Please design the long member that carries one guide rail of a welded floor track for a robot carriage. We need 400 a year.

Heights are from the sleepers' tops, widths from the member's centre line. Five sleepers, 200 wide and 960 apart, carry it, the third at mid-length. End plates close it 2,400 either side of the middle. At height 160 a steel pad, 99 wide, is welded on along the whole length; it is ground after welding and takes the rail. On every second member a rack's ledge is welded to the inner side, 50 out, from 140 up to the pad. Gussets 130 high meet the outer side, also 50 out.

A guide block presses down with up to 6 kN, as far as 350 beyond the last sleeper's centre, and may sink 0.15 mm there. The rack, where there is one, pushes sideways with 2.5 kN at height 175. The hall is dry, with some oil mist.

Stiffness decides this piece. The worst place is the overhang: with the sleepers taken as plain supports, the block sinks 6,000 × 350² × (350 + 960) / (3 × 210,000 × 12.6 million) = 0.12 mm, within the 0.15 allowed. That is for a 100 x 160 section with an 8 mm wall. A 4 mm wall would give about 0.22 mm. Stress is only some 13 MPa.

I choose a closed hollow section rather than an I-beam because the rack pushes sideways above the member's top, which twists it. A tube resists that, and it offers flat sides to the gussets and to the ledge's lowest 8 mm, up to height 148; the ledge is welded along its underside.

The material is S355, which welds readily at this thickness. The piece is sawn to 4,800 mm and nothing more: the rail's accuracy comes from the pad, ground after welding, so machining the beam would be wasted. The section's 12 mm outer corners leave a groove under each edge of the pad, where its weld runs. The ledge covers this groove on its side, so the pad is welded first.

CAD program (CadQuery, mm):

```python
"""Beam, lying along y. The origin is the middle of its length and section, 80 above the sleepers' tops."""

import cadquery as cq

TRACK_LENGTH = 4800
BEAM_W = 100
BEAM_H = 160
BEAM_WALL = 8
SIDE = "XZ"  # the cross-section: (x, z)

outer = (
    cq.Workplane(SIDE)
    .rect(BEAM_W, BEAM_H)
    .extrude(TRACK_LENGTH / 2, both=True)
    .edges("|Y")
    .fillet(1.5 * BEAM_WALL)
)
inner = (
    cq.Workplane(SIDE)
    .rect(BEAM_W - 2 * BEAM_WALL, BEAM_H - 2 * BEAM_WALL)
    .extrude(TRACK_LENGTH / 2, both=True)
    .edges("|Y")
    .fillet(BEAM_WALL / 2)
)

result = outer.cut(inner)
```
